In a robot's wrist, a toothed belt (HTD, 5 mm pitch, 15 mm wide) drives a reducer's input shaft one to one from a motor with a 24-tooth pulley; design the wheel on the input shaft. The datum is the outer face of the shaft's bearing, whose inner ring is 21 mm across. The shaft is 14 mm in diameter, ends 14 mm from the datum and has a 5 mm key and an M5 end thread. A fixed retainer plate rises 1.5 mm from the datum, and its screw heads stand outside radius 23.5 mm. The belt's outer guide is a separate flanged cup with a 21.9 mm spigot, clamped by the end screw. The cover's inside is 22.35 mm from the datum. Peak torque is 3.8 N m, and speed reaches 4,500 rpm. 400 a year.

One to one means 24 teeth, 37.06 mm over the tips. 6061-T6 keeps the spinning mass low, and the worst torque presses the key's 5 x 2 mm flank with only 3.8/0.007/10 = 54 MPa.

The room under the cover sets the lengths. A 21 mm neck, 2.5 long, bears on the bearing's inner ring only. Then comes a fixed rim 1 mm thick and 44 in diameter, 1 mm clear of the retainer. The teeth are 16 mm long, which gives the belt 0.5 mm a side.

The outer rim can't be in one piece with the wheel, because the belt grooves are cut from that end. A recess of 22 mm, 4.5 deep, takes the separate cup and sinks the end screw. Its floor lies 15 mm from the datum, 1 mm past the shaft's end, so the screw clamps the pulley. The recess still leaves 5.3 mm of metal under the grooves.

The model, in FreeCAD:

```python
"""Pulley."""

import math
import FreeCAD as App
import Part
from FreeCAD import Vector


def polar(radius, angle, centre=Vector(0, 0, 0)):
    return centre + Vector(radius * math.cos(math.radians(angle)), radius * math.sin(math.radians(angle)), 0)


KEY = {14: (5, 2.3), 16: (5, 2.3), 22: (6, 2.8), 35: (10, 3.3)}  # DIN 6885: width, depth in the hub
BELT_PITCH = 5
BELT_WIDTH = 15
PULLEY_TEETH = 24
PULLEY_D = PULLEY_TEETH * BELT_PITCH / math.pi - 1.14


def lathe(points):
    """Revolves a profile of (radius, height) about Z."""
    corners = [Vector(r, 0, z) for r, z in points]
    profile = Part.Face(Part.makePolygon(corners + corners[:1]))
    return profile.revolve(Vector(0, 0, 0), Vector(0, 0, 1), 360)


def keyway(d, start, end):
    width, depth = KEY[d]
    return Part.makeBox(d / 2 + depth, width, end - start, Vector(0, -width / 2, start))


PULLEY_NECK = 2.5
PULLEY_RECESS = 22
PULLEY_RIM_D = 44
BELT_PLAY = 0.5
RIM_THICK = 1
RIM_SEAT = 15
PULLEY_RIM = PULLEY_NECK + RIM_THICK
PULLEY_LENGTH = PULLEY_RIM + BELT_WIDTH + 2 * BELT_PLAY
NECK_D = 21
BORE_D = 14
EDGE = 0.3

# The steps as (radius, height), with a chamfer on every edge
OUTSIDE = [
    (NECK_D / 2 - EDGE, 0),
    (NECK_D / 2, EDGE),
    (NECK_D / 2, PULLEY_NECK),
    (PULLEY_RIM_D / 2 - EDGE, PULLEY_NECK),
    (PULLEY_RIM_D / 2, PULLEY_NECK + EDGE),
    (PULLEY_RIM_D / 2, PULLEY_RIM - EDGE),
    (PULLEY_RIM_D / 2 - EDGE, PULLEY_RIM),
    (PULLEY_D / 2, PULLEY_RIM),
    (PULLEY_D / 2, PULLEY_LENGTH - EDGE),
    (PULLEY_D / 2 - EDGE, PULLEY_LENGTH),
]
BORE = [
    (BORE_D / 2 + EDGE, 0),
    (BORE_D / 2, EDGE),
    (BORE_D / 2, RIM_SEAT - EDGE),
    (BORE_D / 2 + EDGE, RIM_SEAT),
    (PULLEY_RECESS / 2, RIM_SEAT),
    (PULLEY_RECESS / 2, PULLEY_LENGTH - EDGE),
    (PULLEY_RECESS / 2 + EDGE, PULLEY_LENGTH),
]
GROOVE_DEPTH, GROOVE_R, TIP_R, TIP_TURN = 2.2, 1.6, 0.48, 6.7  # HTD 5M: a round root, flared flanks and rounded tips


def belt_groove():
    root = Vector(PULLEY_D / 2 - GROOVE_DEPTH + GROOVE_R, 0, 0)
    tip = polar(PULLEY_D / 2 - TIP_R + 0.03, TIP_TURN)
    way = tip - root
    # The flank is tangent to the root and to the tip
    flank = math.degrees(math.atan2(way.y, way.x) + math.acos((GROOVE_R + TIP_R) / way.Length))
    side = [
        polar(GROOVE_R, flank, root),
        polar(TIP_R, flank - 180, tip),
        polar(TIP_R, (flank - 180 + TIP_TURN) / 2, tip),
        polar(TIP_R, TIP_TURN, tip),
        polar(PULLEY_D / 2 + 1, TIP_TURN),
    ]
    a, b, c, d, e = side
    a2, b2, c2, d2, e2 = [Vector(p.x, -p.y, 0) for p in side]
    curves = [
        Part.Arc(a, root - Vector(GROOVE_R, 0, 0), a2),
        Part.LineSegment(a2, b2),
        Part.Arc(b2, c2, d2),
        Part.LineSegment(d2, e2),
        Part.LineSegment(e2, e),
        Part.LineSegment(e, d),
        Part.Arc(d, c, b),
        Part.LineSegment(b, a),
    ]
    face = Part.Face(Part.Wire([curve.toShape() for curve in curves]))
    face.translate(Vector(0, 0, PULLEY_RIM))
    return face.extrude(Vector(0, 0, PULLEY_LENGTH - PULLEY_RIM))


blank = lathe(OUTSIDE + BORE[::-1])

groove = belt_groove()
grooves = [
    groove.rotated(Vector(0, 0, 0), Vector(0, 0, 1), i * 360 / PULLEY_TEETH)
    for i in range(PULLEY_TEETH)
]

part = blank.cut(grooves)
part = part.cut(keyway(BORE_D, 0, RIM_SEAT))

result = part.removeSplitter()
Part.show(result)
```
